- Clasps a scooter's battery. At two places along the pack, one strap lies over it and one under it, and they meet at mid-height.
- Datum: the pack's centre at one such place. The pack is 70 mm wide, 41 high, and weighs 1.7 kg.
- Foam between pack and strap: 2 mm when squeezed above and below, 2.4 at the sides.
- M4 threads in the hull at ±44.5 across and ±13 along the pack; screw heads 8 mm across.
- Free room ends 55 mm from the centre on one side, and 52.5 on the other, where a pillar of the hull stands.
- Shocks of 2.5 g in any direction; some damp. Lengthwise, ribs of the hull hold the pack at both ends, with foam between.
- Four per scooter: 80,000 a year. The pack must come out with a screwdriver.

With 80,000 a year I want one shape for above and below, so the strap is exactly half a clasp: a flat crown, two sides and two feet. Turned over, it is the lower half, and the same screws go through both pairs of feet.

DC01 strip, 40 mm wide and 1.2 thick, is pierced, formed and cut off in a progressive die, then painted. The inside is 74.8 mm wide and 22.5 high, which is the half pack plus its foam. At 2.5 g the pack pulls with 42 N, 21 on each upper strap. Across the crown that gives 0.39 N m on 9.6 mm³, or 41 MPa.

Bends have a 1.2 mm inner radius, equal to the thickness, so the steel doesn't crack. Feet end at 49.5 mm, and the screw heads clear the bends by 0.7.

CAD program (FreeCAD, mm):

```python
"""Battery strap."""

import FreeCAD as App
import Part
from FreeCAD import Vector

CLEARANCE = {3: 3.4, 4: 4.5, 6: 6.6, 8: 9}
BEAM_X = 22.5
PACK_X = -67
PACK_SIZE = (70, 310, 41)
PAD_SQUEEZED = 2
PAD_SIDE = 2.4
STRAP_W = 40
STRAP_T = 1.2
STRAP_R = 1.2
STRAP_HALF = 49.5
STRAP_IN = PACK_SIZE[0] / 2 + PAD_SIDE
STRAP_RISE = PACK_SIZE[2] / 2 + PAD_SQUEEZED
STRAP_HOLE_Y = 13
STRAP_HOLES = [(x * (PACK_X + BEAM_X), y * STRAP_HOLE_Y) for x in (-1, 1) for y in (-1, 1)]

t, r, top = STRAP_T, STRAP_R, STRAP_RISE


def bends(shape, heights):
    """The edges across the strap at these heights, without those at its ends."""
    return [
        e for e in shape.Edges
        if abs(e.Length - STRAP_W) < 0.01
        and abs(e.CenterOfMass.x) < STRAP_HALF - 1
        and any(abs(e.CenterOfMass.z - z) < 0.01 for z in heights)
    ]


half = [(STRAP_IN, top), (STRAP_IN, 0), (STRAP_HALF, 0), (STRAP_HALF, t), (STRAP_IN + t, t), (STRAP_IN + t, top + t)]
outline = half + [(-x, z) for x, z in half[::-1]]
points = [Vector(x, -STRAP_W / 2, z) for x, z in outline]
profile = Part.Face(Part.makePolygon(points + points[:1]))
strap = profile.extrude(Vector(0, STRAP_W, 0))
strap = strap.makeFillet(r + t, bends(strap, (0, top + t)))
strap = strap.makeFillet(r, bends(strap, (t, top)))

holes = [Part.makeCylinder(CLEARANCE[4] / 2, 10, Vector(x, y, -5)) for x, y in STRAP_HOLES]
strap = strap.cut(holes)

result = strap
Part.show(result)
```
